- A servo's output gear turns on this piece, at up to about 575 degrees a second, and stands on its end.
- Heights are from a step on a moulded ABS boss. The boss is 4.76 mm across above the step, ends at 2.8 mm, and must hold the piece for good. The step is 6 mm across.
- A 3 mm shaft passes through the boss.
- The gear is moulded in PA6-GF30. Its bore, chamfered 0.3 mm at the mouth, is 6.50 mm up to 2.5 mm high, then 6.3 mm to its floor, which must ride at 3.0 mm.
- Sideways load 130 N at stall; downward, the push of a thumb fitting a horn.
- Side play here shows at the horn, so keep it to a few hundredths.
- 50,000 a year.

A moulded boss alone would have to be support, running face and thrust face at once. A brass sleeve separates these: its 4.70 mm bore is 0.06 mm tight on the boss, and its wall of almost 0.9 mm is stiff enough that the press doesn't swell the outside.

The outside is 6.47 mm, 0.03 under the gear's bore. About 1.9 mm of it runs in the gear, so 130 N gives 130 / (6.47 x 1.9) = 10.6 MPa, low for greased brass. The gear's glass-filled nylon is the softer face, but it bears several times that while it stands still at stall.

At 3.0 mm long it stands 0.2 mm above the boss, so the gear's floor rests on brass, not on ABS. The last 0.8 mm is reduced to 6.1 mm to stay clear of the narrower end of the bore. It narrows by a 45 degree cone, which ends 0.1 mm below the narrow bore. With a reduced end of only 0.6 mm, the cone would still be 6.27 mm across at 2.5 mm high, 0.015 mm a side under the 6.3 mm bore. The running play is as much, so a sideways load would make them touch, and a bore reamed 0.05 mm short would set the gear on the cone. Thrust face, running face and bore are cut in one chucking, which keeps them square and concentric.

The part in CadQuery (millimetres):

```python
"""Output bush. Brass, so that its press on the moulded boss doesn't swell its running face."""

import cadquery as cq

DECK_Z = 21
CLEAR = 0.2  # between faces that must not meet
STAGE_1_FACE = 1.2
STAGE_2_FACE = 1.9
END_PLAY = 0.2
DECK_GAP = 0.3
GEAR_GAP = END_PLAY + CLEAR  # a gear at the top of its float still clears its neighbour
GEAR_1_Z = DECK_Z + DECK_GAP
GEAR_2_Z = GEAR_1_Z + STAGE_1_FACE + GEAR_GAP
GEAR_3_Z = GEAR_2_Z + STAGE_2_FACE + GEAR_GAP
OUTPUT_Z = GEAR_3_Z
OUTPUT_BORE = 6.5
BUSH_BORE = 4.7
BUSH_Z = OUTPUT_Z
BUSH_TOP = 28.2
BUSH_PLAY = 0.03
BUSH_NOSE_D = 6.1
BUSH_NOSE_L = 0.8  # its cone ends below the narrow end of the gear's bore
BUSH_D, BUSH_L = OUTPUT_BORE - BUSH_PLAY, BUSH_TOP - BUSH_Z

bush = (
    cq.Workplane("XZ")
    .polyline([
        (BUSH_BORE / 2, 0),
        (BUSH_D / 2, 0),
        (BUSH_D / 2, BUSH_L - BUSH_NOSE_L),
        (BUSH_NOSE_D / 2, BUSH_L - BUSH_NOSE_L + (BUSH_D - BUSH_NOSE_D) / 2),
        (BUSH_NOSE_D / 2, BUSH_L),
        (BUSH_BORE / 2, BUSH_L),
    ])
    .close()
    .revolve(360, (0, 0), (0, 1))
)

result = bush
```
